An engine's belt tensioner needs 100,000 swinging arms a year, with the pulley 51 mm from the pivot. Depths are from the front face, angles anticlockwise from the pulley. The pivot takes a bushing, 25 mm outside and 30 long, and a keyed 1 mm washer under a 29.5 mm flange, 2.5 mm thick and level with the face. A 17 × 40 × 12 mm bearing, centred 16 mm in front, is clamped by an M10 bolt with 27 kN. The base lies 56 mm deep; its 25 mm boss rises to 42 mm, and its stop (24° wide, centred at −17.5°, radii 29 to 35 mm) to 47.2 mm. The swing is 35° clockwise. A coil (mean 39, wire 6 × 5, pitch 5.6 mm) ends at 165°, 9.5 mm deep, pushing 1,600 N; a shoe rubs inside a 51 mm bore with equal force. A 6 mm service pin passes at radius 35 mm, 270°. Belt load: 600 N, 1,470 N in snatches.

Cup, hub, neck and post make one ribbed shape with many levels, so it is die cast in A380, drafted both ways from a parting line near the face.

- **Cup:** covers the coil, and its unbroken inner wall is the shoe's track. Two stop faces stand outside it, about 59° apart; with the 24° stop they leave 35°.
- **Spring seat:** three stepped rests and a butt. The rests start 18 mm from the axis, clear of the hub, so they take none of its bending.
- **Neck:** 34 mm wide and 16 mm deep, pocketed from behind to walls of about 3.5 mm.
- **Post:** 16.99 mm for the bearing, on a 24 mm shoulder that touches the inner ring only. A ring round it guards the rear seal.
- **Lock ear:** on the cup's rim, with a 6.2 mm hole.

A lug with a 6.5 mm hole takes the peg of the winding fixture. Pivot bore and post are cut in one set-up, which keeps the pulley square to the belt.

The part in CadQuery (millimetres):

```python
"""Arm."""

import cadquery as cq
from math import cos, pi, radians, sin, tan

ARM_LENGTH = 51
FACE = 60  # from the engine to the arm's face
DRAFT, CORE_DRAFT, RIB_DRAFT, RELIEF_DRAFT = 1, 1.5, 3, 15
WALL, RIB, FILLET, RIB_FILLET, CHAMFER, EDGE_BREAK = 3.5, 3, 1, 0.6, 0.5, 0.3
PLAY, KEY_PLAY, GAP = 0.2, 0.3, 0.8  # of a moulding in a cut seat; on a cast key; between cast faces that pass each other
BOLT_D = 10
BOLT_HOLE = 10.5
BEARING_W = 12
BELT_LINE = 16  # over the arm's face: the belt passes above the mounting bolt's flange
CUP_D, RECESS_D, NECK_ANGLE, EDGE_R, PARTING, BLEND = 57.5, 32, 24, 1.2, 1.5, 5
LUG_ANGLE, LUG_REACH, LUG_TIP, LUG_FLANK, LUG_CORNER, LUG_DEPTH = 163, 38.3, 11.5, 8, 4, 26
LUG_HOLE, LUG_HOLE_AT = 6.5, 33
ARROW_AT, ARROW_W, ARROW_H = 22.2, 2, 0.4
ARROW_TIP, ARROW_NECK, ARROW_TAIL = 106, 114, 131  # degrees
SPINE_W, SPINE_H, SPINE_FLANK = 10, 0.8, 60
NECK_W, NECK_DEPTH, END_D, BOSS_D = 34, 16, 44, 20
SHOULDER_D, POST_D, POST_H, GUARD_D, GUARD_H = 24, 16.99, 11.5, 38, 7.5
CUP_BORE, ROOF, HUB_D, HUB_BORE, HUB_BLEND = 51, 5.5, 30, 25, 3.5
KEY_W, KEY_REACH, KEY_H = 4, 15, 2.5
STOP_ANGLE = 28
LEDGE = 4
SPIGOT_H = 2.5
SEAT_H = 18
LOCK_AT, LOCK_HOLE, LOCK_REACH, LOCK_TIP, LOCK_H = 35, 6.2, 42.5, 13, 9
LOCK_ANGLE = 270
FLANGE_T = 2.5
WASHER_T = 1
WIRE_W = 6
WIRE_H = 5
COIL_D, TURNS, PITCH = 39, 7, 5.6
WIRE_ANGLE, WIRE_LIFT = 165, 4  # the middle of the wire's lower end, over the floor
RESTS = (30, 150, 270)  # degrees along the wire from each end
REST_START = 18  # the arm's rests stand clear of the hub, so that they take none of its bending
BUTT_W = 8
THRUST_SPAN = 30
RIM = LEDGE + GAP
FLOOR = RIM + SPIGOT_H
CUP_DEPTH = FACE - RIM
HUB_DEPTH = FACE - SEAT_H - GAP
RECESS_DEPTH = FLANGE_T + WASHER_T
SHOULDER = BELT_LINE - BEARING_W / 2
POST_TOP = SHOULDER + POST_H
COIL_INSIDE, COIL_OUTSIDE = (COIL_D - WIRE_W) / 2, (COIL_D + WIRE_W) / 2
WIRE_START = FLOOR + WIRE_LIFT
END_ANGLE, WIRE_END = WIRE_ANGLE + 360 * TURNS, WIRE_START + PITCH * TURNS


def polar(radius, angle):
    return radius * cos(radians(angle)), radius * sin(radians(angle))


def lean(height, angle):
    return height * tan(radians(angle))


def cup_bore(height):
    """The radius of the arm's friction wall at a height over the engine."""
    return CUP_BORE / 2 - lean(height - RIM, CORE_DRAFT)


def rest_rise(along):
    """How far a rest, so many degrees from the wire's end, stands beyond the middle of that end."""
    return PITCH * (along / 360 - RIB / 2 / (2 * pi * COIL_INSIDE)) - WIRE_H / 2


def turned(*corners, x=0):
    """A half section revolved about the upright at x: corners are (radius, z) or (radius, z, fillet)."""
    half = cq.Sketch().polygon([c[:2] for c in corners + corners[:1]])
    for c in corners:
        if len(c) == 3:
            corner = cq.selectors.NearestToPointSelector((c[0], c[1], 0))
            half = half.reset().vertices(corner).fillet(c[2])
    return cq.Workplane("XZ", origin=(x, 0, 0)).placeSketch(half.reset()).revolve(360, (0, 0), (0, 1))


def drafted(plan, root, tip, angle):
    """The plan extruded from the height root to tip, narrowing by the draft."""
    return cq.Workplane("XY", origin=(0, 0, root)).placeSketch(plan).extrude(tip - root, taper=angle)


def spoke(angle, inner, outer, width, root, tip, draft, true_at=None, side=0):
    """A drafted radial rib, its middle at a distance to one side of the ray; it has its size at true_at, or at the root."""
    grow = 0 if true_at is None else lean(abs(true_at - root), draft)
    return (
        cq.Workplane("XY", origin=((inner + outer) / 2, side, root))
        .rect(outer - inner + 2 * grow, width + 2 * grow)
        .extrude(tip - root, taper=draft)
        .rotate((0, 0, 0), (0, 0, 1), angle)
    )


def sector(inner, outer, start, end, root, tip, draft, true_at=None):
    """A drafted piece of a ring; it has its size at true_at, or at the root."""
    grow = 0 if true_at is None else lean(abs(true_at - root), draft)
    slope = lean(abs(tip - root), draft)
    inner, outer = inner - grow, outer + grow
    ring = turned((inner, root), (outer, root), (outer - slope, tip), (inner + slope, tip))
    half = (end - start) / 2
    back, reach = grow / sin(radians(half)), 2 * outer
    side = lean(reach + back, half)
    wedge = cq.Sketch().polygon([(-back, 0), (reach, -side), (reach, side), (-back, 0)])
    return ring.intersect(drafted(wedge, root, tip, draft).rotate((0, 0, 0), (0, 0, 1), start + half))


def keyway():
    """A slot across the recess, for the thrust washer's keys"""
    grow = lean(RECESS_DEPTH, RIB_DRAFT)
    plan = (
        cq.Sketch()
        .rect(2 * (KEY_REACH + grow), KEY_W + 2 * grow)
        .vertices()
        .fillet(FILLET + grow)
        .reset()
    )
    return drafted(plan, 0, -RECESS_DEPTH - KEY_H, RIB_DRAFT)


def lug(angle, reach, width, blend, tip, draft):
    """A round body with a lug, which has that width at its tip."""
    base = width / 2 + lean(reach - COIL_OUTSIDE, LUG_FLANK)
    plan = (
        cq.Sketch()
        .circle(CUP_D / 2)
        .polygon([(COIL_OUTSIDE, -base), (reach, -width / 2), (reach, width / 2),
                  (COIL_OUTSIDE, base), (COIL_OUTSIDE, -base)])
        .clean()
        .vertices("<X")
        .fillet(blend)
        .reset()
        .vertices(">X")
        .fillet(LUG_CORNER)
        .reset()
    )
    return drafted(plan, -PARTING, tip, draft).rotate((0, 0, 0), (0, 0, 1), angle)


def neck_plan():
    corners = cq.selectors.BoxSelector((CUP_D / 2, -NECK_W, -1), (ARM_LENGTH, NECK_W, 1))
    return (
        cq.Sketch()
        .push([(ARM_LENGTH / 2, 0)])
        .rect(ARM_LENGTH, NECK_W)
        .reset()
        .push([(ARM_LENGTH, 0)])
        .circle(END_D / 2)
        .reset()
        .clean()
        .vertices(corners)
        .fillet(2 * FILLET)
        .reset()
    )


def wing_plan():
    """The cup, with wings that run off it along its tangents."""
    x, y = polar(CUP_D / 2, 90 - NECK_ANGLE)
    outline = (
        cq.Workplane("XY")
        .moveTo(x, y)
        .threePointArc((-CUP_D / 2, 0), (x, -y))
        .lineTo(x + lean(y, 90 - NECK_ANGLE), 0)
        .close()
    )
    return cq.Sketch().face(outline.val())


def cup_plan():
    """Behind the neck, the wings end in two radial stop faces, outside the cup's unbroken wall"""
    x, y = polar(CUP_D / 2, 90 - NECK_ANGLE)
    root_x, root_y = polar(CUP_D / 2, STOP_ANGLE)
    tip_x, tip_y = polar(CUP_D / 2 / cos(radians(90 - NECK_ANGLE - STOP_ANGLE)), STOP_ANGLE)
    outline = (
        cq.Workplane("XY")
        .moveTo(x, y)
        .threePointArc((-CUP_D / 2, 0), (x, -y))
        .lineTo(tip_x, -tip_y)
        .lineTo(root_x, -root_y)
        .threePointArc((CUP_D / 2, 0), (root_x, root_y))
        .lineTo(tip_x, tip_y)
        .close()
    )
    corners = cq.selectors.BoxSelector((root_x - 1, -CUP_D, -1), (CUP_D, CUP_D, 1))
    return cq.Sketch().face(outline.val()).vertices(corners).fillet(EDGE_R).reset()


def neck(tip, draft):
    """The neck and the wings that lead to it, from the parting line"""
    return drafted(wing_plan(), -PARTING, tip, draft).union(drafted(neck_plan(), -PARTING, tip, draft))


def lock_ear():
    """The arm's lock ear, under a pad that draws towards the face"""
    top = LOCK_H - CUP_DEPTH
    ear = lug(LOCK_ANGLE, LOCK_REACH, LOCK_TIP, FILLET, -CUP_DEPTH, DRAFT)
    return ear.intersect(
        turned((0, -FACE), (CUP_D, -FACE), (CUP_D, top), (CUP_D / 2 + lean(-PARTING - top, DRAFT), top, FILLET),
               (CUP_D / 2, -PARTING), (0, -PARTING)))


def arm_spring_seat():
    """Rests for the top coil, the pad that takes its side thrust, and the butt for the wire's end"""
    root, wall, end = 1 - ROOF, CUP_BORE / 2, WIRE_END - FACE
    quarter, start = end - PITCH / 4, END_ANGLE - 90 - THRUST_SPAN / 2
    yield sector(COIL_OUTSIDE, wall, start, start + THRUST_SPAN, root, quarter - WIRE_H / 2, DRAFT, quarter + WIRE_H / 3)
    for along in RESTS:
        top = end - rest_rise(along)
        yield spoke(END_ANGLE - along, REST_START, wall, RIB, root, top, RIB_DRAFT, top)
    yield spoke(END_ANGLE, HUB_BORE / 2, wall, BUTT_W, root, end - WIRE_H / 2 + KEY_PLAY, DRAFT, end + WIRE_H / 3,
                side=BUTT_W / 2)


def join(body, rib):
    """The body with the rib added, and a fillet all along the line where they meet"""
    def on_both(edge):
        middle = cq.Vertex.makeVertex(*edge.positionAt(0.5).toTuple())
        return all(part.val().distance(middle) < 1e-3 for part in (rib, body))

    return body.union(rib).edges().filter(on_both).fillet(RIB_FILLET)


# Cup, lug, neck and face, drafted both ways from the parting line
arm = (
    drafted(cup_plan(), -PARTING, -CUP_DEPTH, DRAFT)
    .union(lug(LUG_ANGLE, LUG_REACH, LUG_TIP, BLEND, -LUG_DEPTH, DRAFT))
    .union(neck(-NECK_DEPTH, DRAFT))
    .union(lock_ear())
    .union(neck(0, RIB_DRAFT).union(lug(LUG_ANGLE, LUG_REACH, LUG_TIP, BLEND, 0, RIB_DRAFT)))
)
arm = arm.faces(">Z").edges().fillet(EDGE_R)

# Pockets behind the neck
pockets = (
    cq.Sketch()
    .push([(ARM_LENGTH / 2, 0)])
    .rect(ARM_LENGTH, NECK_W - 2 * WALL)
    .reset()
    .circle(CUP_D / 2, mode="s")
    .push([(ARM_LENGTH, 0)])
    .circle(END_D / 2 - WALL)
    .clean()
    .circle(BOSS_D / 2, mode="s")
    .rect(2 * ARM_LENGTH, RIB, mode="s")
    .rect(RIB, END_D, mode="s")
    .reset()
    .vertices()
    .fillet(2 * FILLET)
    .reset()
)
arm = arm.cut(drafted(pockets, -NECK_DEPTH, -WALL, RIB_DRAFT).faces(">Z").edges().fillet(FILLET))

# Spring room round the pivot hub
hub_root = HUB_D / 2 + lean(HUB_DEPTH - ROOF, DRAFT)
arm = arm.cut(
    turned((0, -CUP_DEPTH), (CUP_BORE / 2, -CUP_DEPTH), (cup_bore(FACE - ROOF), -ROOF, FILLET),
           (hub_root, -ROOF, HUB_BLEND), (HUB_D / 2, -HUB_DEPTH, FILLET), (0, -HUB_DEPTH)))
for rib in arm_spring_seat():
    arm = join(arm, rib)

# Lift arrow and spine
arrow_head = cq.Sketch().polygon([polar(ARROW_AT, ARROW_TIP), polar(ARROW_AT + ARROW_W, ARROW_NECK),
                                  polar(ARROW_AT - ARROW_W, ARROW_NECK), polar(ARROW_AT, ARROW_TIP)])
arrow = drafted(arrow_head, 0, ARROW_H, RELIEF_DRAFT).union(
    sector(ARROW_AT - ARROW_W / 2, ARROW_AT + ARROW_W / 2, ARROW_NECK - 2, ARROW_TAIL, 0, ARROW_H, RELIEF_DRAFT))
arm = arm.union(arrow)
arm = arm.union(spoke(0, 0, ARM_LENGTH - (GUARD_D - RIB) / 2, SPINE_W, 0, SPINE_H, SPINE_FLANK))

# Post for the 6203 bearing, tapped M10, in a ring that guards the bearing's rear seal
guard, slope = GUARD_D / 2, lean(GUARD_H, RIB_DRAFT)
arm = arm.union(
    turned((0, -PARTING), (guard + FILLET, -PARTING), (guard + FILLET, 0), (guard, 0, RIB_FILLET),
           (guard - slope, GUARD_H, CHAMFER), (guard - RIB + slope, GUARD_H, CHAMFER),
           (guard - RIB, 0, FILLET), (SHOULDER_D / 2 + slope, 0, FILLET),
           (SHOULDER_D / 2, SHOULDER), (POST_D / 2, SHOULDER), (POST_D / 2, POST_TOP - CHAMFER),
           (POST_D / 2 - CHAMFER, POST_TOP), (0, POST_TOP), x=ARM_LENGTH))
arm = arm.cut(
    turned((0, -NECK_DEPTH), (BOLT_D / 2, -NECK_DEPTH), (BOLT_D / 2, SHOULDER - PLAY),
           (BOLT_HOLE / 2, SHOULDER), (BOLT_HOLE / 2, POST_TOP), (0, POST_TOP), x=ARM_LENGTH))

# Recess and pivot bore
bore, edge = HUB_BORE / 2, RECESS_D / 2
arm = arm.cut(
    turned((0, -FACE), (bore, -FACE), (bore, -RECESS_DEPTH - CHAMFER), (bore + CHAMFER, -RECESS_DEPTH),
           (edge, -RECESS_DEPTH), (edge, -CHAMFER), (edge + CHAMFER + SPINE_H, SPINE_H), (0, SPINE_H)))
arm = arm.cut(keyway())

# The lug's hole takes the peg of the fixture that winds the arm
arm = (
    arm.copyWorkplane(cq.Workplane("XY"))
    .pushPoints([polar(LUG_HOLE_AT, LUG_ANGLE)])
    .cskHole(LUG_HOLE, LUG_HOLE + 2 * EDGE_BREAK, 90)
)
arm = (
    arm.copyWorkplane(cq.Workplane("XY"))
    .pushPoints([polar(LOCK_AT, LOCK_ANGLE)])
    .hole(LOCK_HOLE)
)

result = arm
```
